The rear end of a trolley rail must be held to a 70 mm square cross bar by four M10 U-bolts. From the bar's centre, their legs come through at x = ±62 and ±86, z = ±40.2. The rail's webs end against the part at x = ±41 to ±49, z = 130 to 183, and its flanges at x = ±12 to ±49, z = 183 to 195. The rail lifts with up to 10 kN.

The part is also the trolley's end stop: a 20 mm wide hanger strikes it at z = 135 to 183, pushed by 11.3 kN. There a guide key 22.5 mm wide passes at z = 185 to 196, a rod nut 18.5 mm across its corners enters at z = 82, and the trolley's side plates pass at x = ±56 to ±64, down to z = 175. Twenty a year.

One flat plate can do all three jobs: foot, rail end and stop. I laser cut it from 12 mm S355, weld the rail to it and zinc plate the whole.

The foot is 200 × 108 mm and takes eight 11 mm holes for the U-bolts. When the rail lifts, the four lower legs bear on the bar's underside, so the joint doesn't rely on friction alone.

Above the foot the plate narrows to 136 mm. At z = 170 it steps in to 102 mm, so that the trolley's side plates pass outside with 5 mm to spare on each side. A notch 24 mm wide and 12 mm deep lets the guide key through, and a 26 mm hole takes the rod nut.

The stop force acts midway between webs 82 mm apart: 11.3 kN × 82 / 4 = 232 kN·mm. Over 53 mm of height and 12 mm of thickness that is at most about 180 MPa.

The model, in CadQuery:

```python
"""Rear bracket."""

import cadquery as cq

CLEAR = {3: 3.4, 4: 4.5, 5: 5.5, 6: 6.6, 8: 9, 10: 11, 12: 13.5}
TOP = 70
TOP_Z = 970
FLANGE_T = 12
FLANGE_W = 136
BRACKET_PAD_W = 200
BRACKET_FOOT_H = 108
TOP_U_X = (62, 86)
CABLE_WAY = 26
RAIL_TOP, RAIL_IN, RAIL_WEB_T, RAIL_FLANGE_T, RAIL_SLOT = 1165, 41, 8, 12, 12
RAIL_OUT = RAIL_IN + RAIL_WEB_T
FORK_TOP = 1140
CYLINDER_Z = 1052
SIDES = (-1, 1)


def mirrored(half):
    """The corners of an outline that is symmetric about its y axis, from those of its right half."""
    return [*half, *[(-p[0], *p[1:]) for p in half[::-1]]]


TOP_U_SPAN = TOP + 10.4
TOP_U_HOLES = [(side * x, y * TOP_U_SPAN / 2) for side in SIDES for x in TOP_U_X for y in SIDES]


def make_rear_bracket():
    """Drawn flat about the bar's centre: y here is the brief's z, and z is the plate's thickness. The hanger stops on it, and the trolley's guide key passes through its notch."""
    foot, h, w, top = BRACKET_PAD_W / 2, BRACKET_FOOT_H / 2, FLANGE_W / 2, RAIL_TOP - TOP_Z
    corners = mirrored([(foot, -h, 6), (foot, h, 6), (w, h, 8), (w, FORK_TOP - TOP_Z, 10), (RAIL_OUT + 2, FORK_TOP - TOP_Z, 3), (RAIL_OUT + 2, top, 3),
                        (RAIL_SLOT, top, 0), (RAIL_SLOT, top - RAIL_FLANGE_T, 0)])
    bracket = cq.Workplane("XY").polyline([(x, y) for x, y, _ in corners]).close().extrude(FLANGE_T)
    for x, y, radius in corners:
        if radius:
            bracket = bracket.edges(cq.selectors.NearestToPointSelector((x, y, FLANGE_T / 2))).fillet(radius)
    return (
        bracket
        .pushPoints(TOP_U_HOLES).circle(CLEAR[10] / 2).cutBlind(FLANGE_T)
        .pushPoints([(0, CYLINDER_Z - TOP_Z)]).circle(CABLE_WAY / 2).cutBlind(FLANGE_T)  # clears the piston rod's nut
    )


result = make_rear_bracket()
```
